A gripper's slider runs in a channel on two rows of crossed rollers. The roller cages must not wander out at the slider's outer end; this part stops them. x is from the channel's middle, depth from the head's back.

The slider's end face spans x 0.4 to 11.45 and depth 5.3 to 20.8, with M2 threads 3.6 mm deep at x 6.7, depths 7.5 and 18.5. The channel's wall is at x 12.25. In it are 90° V grooves for 2 mm rollers, centred at x 11.85, depths 8.5 and 15.5. The channel's floor is at depth 5, but at 6.8 within 4.25 mm of the middle. With open jaws this part leaves the channel, and it must find its way back in. The neighbouring slider passes beyond the middle. The load is a light push from the cages. Two per gripper, 3,000 a year.

The cages run in the gap between slider and wall, so the plate has to cover that gap without rubbing. It ends at x 12, 0.25 mm from the wall, and a pointed tongue stands in each V groove in front of the rollers. The tongues keep 0.3 mm from the groove's flanks, which lets them re-enter each time the jaws close.

At the top inner corner a step clears the head's ridge by 0.3 mm. The inner edge stays at x 2, away from the other slider.

S235 is enough for a light push. The plate is 3 mm thick, so an M2 x 6 pan-head screw has 3 mm left for the slider's thread. The outline is laser cut. The two 2.2 mm holes are smaller than the sheet is thick, so they are drilled afterwards for a clean, straight bore. Tumbling takes off the burrs, and blackening gives some protection from rust.

The model, in FreeCAD:

```python
"""End plate. Keeps the cages in, with a tongue in each of the head's raceways."""

import math

import FreeCAD as App
import Part
from FreeCAD import Vector

CLEAR = {2: 2.2, 2.5: 2.7, 3: 3.4}
CHANNEL_W, FLOOR_T, RIDGE_W, RIDGE_T = 24.5, 5, 8.5, 6.8
RACE_Z, RACE_GAP = (-8.5, -15.5), 0.8
RACE_X = (CHANNEL_W - RACE_GAP) / 2
RUN = 0.3  # room between slider and head
BAR_TOP, BAR_STEP, BAR_BOTTOM = -FLOOR_T - RUN, -RIDGE_T - RUN, -20.8
END_HOLES = [(6.7, -7.5), (6.7, -18.5)]
END_PLATE_T = 3
END_PLATE_X = (2, 12)
ROLLER_D = 2


def span(x, y, radius=0):
    """A rectangle between two x and two y."""
    block = Part.makeBox(x[1] - x[0], y[1] - y[0], END_PLATE_T, Vector(x[0], y[0], 0))
    if radius:
        corners = [e for e in block.Edges if e.BoundBox.ZLength > END_PLATE_T / 2]
        block = block.makeFillet(radius, corners)
    return block


def race(x, z, play=0):
    """The square that a row of rollers runs in: half of it is the V groove on either side."""
    r = (ROLLER_D - 2 * play) / math.sqrt(2)
    square = Part.makePolygon([
        Vector(x + r, z, 0),
        Vector(x, z + r, 0),
        Vector(x - r, z, 0),
        Vector(x, z - r, 0),
        Vector(x + r, z, 0),
    ])
    return Part.Face(square).extrude(Vector(0, 0, END_PLATE_T))


def end_plate():
    """x across the head, y up."""
    plate = span(END_PLATE_X, (BAR_BOTTOM, BAR_TOP), 0.5)
    plate = plate.cut(span((0, RIDGE_W / 2 + RUN), (BAR_STEP, 0)))
    plate = plate.multiFuse([race(RACE_X, z, RUN) for z in RACE_Z]).removeSplitter()
    for x, y in END_HOLES:
        plate = plate.cut(Part.makeCylinder(CLEAR[2] / 2, END_PLATE_T, Vector(x, y, 0)))
    return plate


result = end_plate()
Part.show(result)
```
